A 10-tooth pinion of module 0.5 drives a toy's 30-tooth acetal crown gear at right angles; it is held on the lower end of an upright 2 mm knurled shaft, with a 3 mm shoulder 7.7 mm above that end. The crown's axis lies 5 mm below the shaft's end, its teeth stand between radii of 7.2 and 8.9 mm with their tips 2.1 mm from the shaft's axis, and play can move the two gears 0.4 mm apart. Just above the shoulder's lower face, at 8 mm, is the underside of a turret with a 3.15 mm hole, which must stay on when the toy is picked up; a stalled motor puts 53 mN m on the pinion.

The play decides the teeth. At the usual proportions they would be about 1.1 mm deep; I make them 1.22 mm, from a radius of 1.9 to 3.12 mm. They then overlap the crown's teeth by 1.02 mm, and 0.6 mm is still left with the gears 0.4 mm apart.

At a stall the tooth force is 53 / 2.5 = 21 N. I mould the pinion in PA6, which is tough and runs well against the acetal crown. About 0.9 mm of wall remains between the tooth roots and the bore.

The teeth end at 6.5 mm, well above the mesh. Over them sits a plain hub, 6.6 mm across and 1.2 mm thick, which meets the shaft's shoulder. It is wider than the turret's hole, so when the toy is lifted the turret slides 0.3 mm down the shaft and hangs on it. The hub's rim also takes the gate, away from the teeth. The bore is 1.92 mm, for a press on the knurl.

CAD program (FreeCAD, mm):

```python
"""Shaft pinion. Its hub keeps the turret on when the toy is lifted."""

import math
import FreeCAD as App
import Part
from FreeCAD import Vector

DRAFT = math.tan(math.radians(0.8))
TIGHT_D = 1.92
MODULE, BACKLASH = 0.5, 0.1
PINION_TEETH = 10
PINION_SHIFT = 0.3
PINION_R = (1.9, 3.12)
SHAFT_PINION_Z = (17, 24.7)


def pin(d, z, length, taper=0.0):
    """A round pin upwards from z, which narrows by taper on its way."""
    return Part.makeCone(d / 2, d / 2 - taper * length, length, Vector(0, 0, z))


def bore(d, z0, z1):
    """A shaft's hole with a lead-in at each end."""
    r = d / 2
    lower = Part.makeCone(r + 0.3, r, 0.35, Vector(0, 0, z0 - 0.1))
    middle = Part.makeCylinder(r, z1 - z0 - 0.5, Vector(0, 0, z0 + 0.25))
    upper = Part.makeCone(r, r + 0.3, 0.35, Vector(0, 0, z1 - 0.25))
    return lower.multiFuse([middle, upper])


PRESSURE = math.radians(20)


def involute(a):
    return math.tan(a) - a


def tooth_angle(teeth, shift, r):
    """Half the angle that a tooth takes at the radius r."""
    pitch = MODULE * teeth / 2
    thickness = MODULE * (math.pi / 2 + 2 * shift * math.tan(PRESSURE)) - BACKLASH / 2
    return thickness / (2 * pitch) + involute(PRESSURE) - involute(math.acos(min(pitch * math.cos(PRESSURE) / r, 1)))


def gear_face(teeth, shift, radii):
    """A spur gear's outline, with a tooth along x; radii gives root and tip."""
    pitch = MODULE * teeth / 2
    root, tip = radii
    foot = max(pitch * math.cos(PRESSURE), root + 0.15)

    def at(r, a):
        return Vector(r * math.cos(a), r * math.sin(a), 0)

    half = tooth_angle(teeth, shift, foot)
    step = 2 * math.pi / teeth
    edges = []
    for k in range(teeth):
        mid = k * step
        flanks = [[at(r, mid + way * tooth_angle(teeth, shift, r)) for r in (foot, 0.55 * foot + 0.45 * tip, tip)] for way in (-1, 1)]
        edges.append(Part.Arc(*flanks[0]).toShape())
        edges.append(Part.makeLine(flanks[0][2], flanks[1][2]))
        edges.append(Part.Arc(*reversed(flanks[1])).toShape())
        gap = [flanks[1][0], at(root, mid + half + 0.05 / root), at(root, mid + step - half - 0.05 / root), at(foot, mid + step - half)]
        edges += [Part.makeLine(a, b) for a, b in zip(gap, gap[1:])]
    return Part.Face(Part.Wire(edges))


high = SHAFT_PINION_Z[1] - SHAFT_PINION_Z[0]
pinion = gear_face(PINION_TEETH, PINION_SHIFT, PINION_R).extrude(Vector(0, 0, high - 1.2))
pinion = pinion.fuse(pin(6.6, high - 1.2, 1.2, DRAFT))
pinion = pinion.cut(bore(TIGHT_D, 0, high)).removeSplitter()

result = pinion
Part.show(result)
```
